Inside a drill gripper, an upright piston rod must push two jaws apart and together, and this lever turns its motion through a right angle for one jaw. It rocks on a hardened 3 mm pin in a slot 4.2 mm wide. The rod's axis is 13 mm to one side of the pin; its spool has a groove 4.1 mm high round a neck 3.5 mm across, and moves 2.1 mm up and down from the pin's height. The jaw's slider has a notch 4.1 mm wide that begins 5.9 mm above the pin and ends at 9.45 mm, and it must move 4 mm for every 5 mm of the rod. If one jaw jams alone, the spool pushes its lever with the piston's whole 92 N. The linkage is greased once, at assembly. 3,000 a year.

Spool and notch fix the arms. A round end of 2 mm radius fits both 4.1 mm gaps with 0.1 mm of play. On a 9 mm arm it comes to 2 mm from the rod's axis and clears the 1.75 mm neck. The 5 to 4 ratio then asks for 9 x 4 / 5 = 7.2 mm, and that end reaches 9.2 mm, just under the notch's roof. With the arms at right angles the ratio stays the same through the whole swing of 27 degrees.

The long arm is about 2.3 mm wide at its neck. With 92 N at its end, bending gives about 100 MPa, so strength leaves plenty in hand.

Wear is what matters, because the round ends touch along a line. The crank is therefore O1 tool steel, milled from flat, hardened to 58 HRC and ground on both faces and in the bore. It is 4 mm thick for the 4.2 mm slot, and its bore is 3.04 mm. Hollow flanks join hub and ends.

CAD program (build123d, mm):

```python
"""Bell crank."""

from math import acos, degrees
from build123d import *

EDGE = 0.3
RUN = 0.04  # play of a running fit
PIVOT_D = 3
ARM_IN, ARM_OUT = 9, 7.2  # the crank's arms, to the spool and to the slider
CRANK_T = 4
HUB_R = 3.2
BALL_R = 2
WAIST_R, THROAT_R = 5, 4.2  # hollow flanks of the crank's arms, outside and between them
HANGING = (Align.CENTER, Align.CENTER, Align.MAX)


def flank(a, a_r, b, b_r, radius):
    """The ends of a hollow arc that touches two circles, on the right of the way from a to b."""
    span, to_a, to_b = (b - a).length, a_r + radius, b_r + radius
    lean = degrees(acos((span**2 + to_a**2 - to_b**2) / (2 * span * to_a)))
    centre = a + (b - a).normalized().rotate(Axis.Z, -lean) * to_a
    return a + (centre - a) * (a_r / to_a), b + (centre - b) * (b_r / to_b)


def crank_sketch():
    """A hub and two round ends joined by hollow flanks: the slider's arm along x, the spool's along y."""
    hub, short, long = Vector(0, 0), Vector(ARM_OUT, 0), Vector(0, ARM_IN)
    a, b = flank(hub, HUB_R, short, BALL_R, WAIST_R)
    c, d = flank(short, BALL_R, long, BALL_R, THROAT_R)
    e, f = flank(long, BALL_R, hub, HUB_R, WAIST_R)
    with BuildSketch() as shape:
        with BuildLine():
            RadiusArc(a, b, WAIST_R)
            ThreePointArc(b, (ARM_OUT + BALL_R, 0), c)
            RadiusArc(c, d, THROAT_R)
            ThreePointArc(d, (0, ARM_IN + BALL_R), e)
            RadiusArc(e, f, WAIST_R)
            ThreePointArc(f, Vector(-1, -1).normalized() * HUB_R, a)
        make_face()
    return shape.sketch


def lead_in(d, size=EDGE):
    Cone(d / 2, d / 2 + size, size, align=HANGING, mode=Mode.SUBTRACT)


def above(z):
    return Plane.XY.offset(z)


def below(z, points):
    """Places on a face that looks down."""
    return [Pos(x, y, z) * Rot(180, 0, 0) for x, y in points]


with BuildPart() as crank:
    extrude(crank_sketch(), CRANK_T)
    Hole((PIVOT_D + RUN) / 2)
    with Locations(above(CRANK_T), *below(0, [(0, 0)])):
        lead_in(PIVOT_D + RUN)

result = crank.part
```
